The open mouth of a diode's can needs a filling that insulates the terminal from the can at 1200 V peak in damp, salty air and covers a thin copper cup without hindering its 0.02 mm flexing. Below the can's top face, the mouth is 31 mm wide to 0.8 mm depth, then a ceramic recess of 27.4 mm goes down to the cup's flange at 3.65 mm; the cup's 12.8 mm collar rises to 1.8 mm depth, and the terminal above it is 14.5 mm thick up to 0.3 mm depth, narrowing to 13 mm at 0.5 mm above the top face. It spins at 2500 g between -40 and 125 °C, in 20,000 diodes a year.

A hard resin would stiffen the cup and pull at the ceramic as it shrinks, so I pour soft silicone under vacuum. It fills the recess and bonds to the can, the ceramic and the copper, which holds it in.

The surface lies 0.3 mm below the can's top. A flat fill would leave 8.25 mm of surface between can and terminal. A low collar round the terminal, of 3 mm radius and 1.8 mm height, would make the path 6 mm of flat plus about 3.7 mm of collar, 9.7 mm in all.

That is still 4.3 mm less than the 14 mm usual for 1000 V in dirty air, and in damp, salty air nobody can count on a clean top. So I let the collar rise 6.5 mm above the flat, with a wall of 1 mm round the terminal above its 3 mm radius, formed by the cover the silicone is poured through. Then 5 mm of flat, 4.7 mm of curve, 3.5 mm of wall and 1 mm of rim make 14.2 mm. Such lengths go by the rms voltage, and a sine with a peak of 1200 V has 850 V rms, so the length for 1000 V is enough.

The model, in CadQuery:

```python
"""Resin top. Z = 0 is the underside of the cup's flange, 4 mm below the can's top face; Z points out of the can."""

import cadquery as cq

PLAY = 0.2  # across; the ceramic recess has twice this round the cup
BRAZE = 0.1  # across, for the filler in round joints
CAN_MOUTH = 31
CAN_T = 0.8
SEAL_DEPTH = 4
CUP_D, CUP_H, CUP_T, CUP_R = 27, 2.2, 0.35, 0.7  # brazed at rim and collar, a diaphragm between them
RESIN_DROP, MENISCUS_R, MENISCUS_H = 0.3, 3, 6.5  # the resin climbs the terminal, for 14 mm of surface to the can
MENISCUS_WALL = 1  # round the terminal, above the radius
TERMINAL_D = 13
FOOT_D, FOOT_RAMP, SPIGOT_D = 14.5, 0.8, 12  # the unswaged foot stands on the cup's collar
CUP_BORE = SPIGOT_D + BRAZE
SEAL_RECESS = CUP_D + 2 * PLAY
FOOT_L = SEAL_DEPTH - RESIN_DROP

level, rim, collar = SEAL_DEPTH - RESIN_DROP, SEAL_DEPTH - CAN_T, CUP_BORE / 2 + CUP_T
wall, mouth, foot, neck = SEAL_RECESS / 2, CAN_MOUTH / 2, FOOT_D / 2, TERMINAL_D / 2
crest = neck + MENISCUS_WALL  # the outside of the wall
skirt, top = crest + MENISCUS_R, level + MENISCUS_H

resin = (
    cq.Workplane("XZ")
    .moveTo(wall, CUP_T)
    .lineTo(wall, rim)
    .lineTo(mouth, rim)
    .lineTo(mouth, level)
    .lineTo(skirt, level)
    .tangentArcPoint((crest, level + MENISCUS_R), relative=False)
    .lineTo(crest, top)
    .lineTo(neck, top)
    .lineTo(neck, FOOT_L + FOOT_RAMP)
    .lineTo(foot, FOOT_L)
    .lineTo(foot, CUP_H)
    .lineTo(collar, CUP_H)
    .lineTo(collar, CUP_T + CUP_R)
    .tangentArcPoint((collar + CUP_R, CUP_T), relative=False)
    .close()
    .revolve(360, (0, 0, 0), (0, 1, 0))
)

result = resin
```
